Datum: the ends of three posts on the motor's rear endshield, square to the shaft.

- Guards a fan and turns its air forward along the motor.
- Posts: 9 mm across, M4 threads, on a 143 mm circle, one at the top.
- Fan: 124 mm across, from 17 to 1 mm ahead of the datum. The shaft ends 2 mm behind it.
- Endshield: 143 mm across, rear face 33 mm ahead, 8 mm corner, with four hollows down to 68.5 mm radius. Its ribs reach 75 mm radius.
- Brush holders and a neck begin 37 mm ahead. A box hangs over the cover, 85 mm above the axis.
- A 12 mm test finger must not reach the fan.
- Screw heads are 3.8 mm high and must not stand out.
- Hosed with acid and caustic; 3,000 yearly.

A light shell that guides air and bears washing suits a drawn cup of 1 mm 304. It is 157 mm across and 42 mm deep, with a 9 mm corner radius that draws well and turns the air.

The rim reaches 35 mm ahead of the posts. It overlaps the endshield by 2 mm, so the air leaves along the motor, and it stops 2 mm short of the brush holders and neck. Inside it clears the ribs by 2.5 mm. The gap to the endshield is 9 mm at most, over the hollows, so the 12 mm finger can't pass.

Air comes in through 20 curved slots, 5 mm wide, with about 45 cm² in all. They lie in five rings with 4 mm webs, crossed by four 6 mm spokes. They are pierced after drawing, so they keep their shape.

Three dimples bring the sheet down to the posts. Each is 6 mm deep, so the screw heads lie about 2 mm below the back. But the dimples run out through the rounded corner, and there the heads, 7.4 mm across their hexagon's corners, would stand out of a 12 mm curve by about 0.8 mm. The 9 mm corner radius sinks them by about 0.4 mm, and still draws well in 1 mm sheet. The dimples' sides slope by 40° for the press.

CAD program (CadQuery, mm):

```python
"""Fan cover.

The rim lies on z = 0, z points backward and y up; the posts end at z = 35.
Names that end in _X are places along the shaft from the motor's mounting face, positive forward.
"""

from math import cos, pi, radians, sin, tan
import cadquery as cq

FRAME_L = 222
FRONT_X = -32
REAR_X = FRONT_X - FRAME_L
POST_CIRCLE = 143
POST_L = 77
POSTS = 3
COVER_D, COVER_X, COVER_L, COVER_T, COVER_CORNER = 157, -296, 42, 1, 9  # a 12 mm corner would bare the screw heads
DIMPLE_R, DIMPLE_SLOPE, COVER_HOLE = 7.5, 40, 4.5
VENT_RADII, VENT_W, SPOKE_W = (15, 24, 33, 42, 51), 5, 6


def cover_form(inset):
    """The fan cover's outer face (inset 0) or inner face (inset COVER_T), as a solid that rises from the rim."""
    seat, slope = COVER_X - (REAR_X - POST_L) + COVER_T - inset, radians(DIMPLE_SLOPE)
    r = DIMPLE_R + inset * tan(pi / 4 - slope / 2)
    dimple = (
        cq.Workplane(obj=cq.Solid.makeCone(r, r + 20 * tan(slope), 20))
        .faces("<Z")
        .edges()
        .fillet(2 * COVER_T + inset)
        .val()
    )
    dimples = (
        cq.Workplane("XY", origin=(0, 0, seat))
        .polarArray(POST_CIRCLE / 2, 90, 360, POSTS)
        .eachpoint(lambda loc: dimple.moved(loc), True)
    )
    return (
        cq.Workplane("XY")
        .circle(COVER_D / 2 - inset)
        .extrude(COVER_L - inset)
        .faces(">Z")
        .edges()
        .fillet(COVER_CORNER - inset)
        .cut(dimples)
    )


def vents():
    """The air inlets: (radius, first angle, sweep) of each arc's middle line."""
    ends = [(r, (SPOKE_W + VENT_W) / 2 / r * 180 / pi) for r in VENT_RADII]
    return [(r, 90 * quarter + end, 90 - 2 * end) for r, end in ends for quarter in range(4)]


def polar(r, angle):
    """The point at a radius and an angle in degrees."""
    return r * cos(radians(angle)), r * sin(radians(angle))


openings = cq.Workplane("XY")
for r, start, sweep in vents():
    inner, outer = r - VENT_W / 2, r + VENT_W / 2
    middle, end = start + sweep / 2, start + sweep
    openings = (
        openings.moveTo(*polar(outer, start))
        .threePointArc(polar(outer, middle), polar(outer, end))
        .tangentArcPoint(polar(inner, end), relative=False)
        .threePointArc(polar(inner, middle), polar(inner, start))
        .tangentArcPoint(polar(outer, start), relative=False)
        .close()
    )
openings = (
    openings.polarArray(POST_CIRCLE / 2, 90, 360, POSTS)
    .circle(COVER_HOLE / 2)
    .extrude(COVER_L)
)

cover = cover_form(0).cut(cover_form(COVER_T)).cut(openings)

result = cover
```
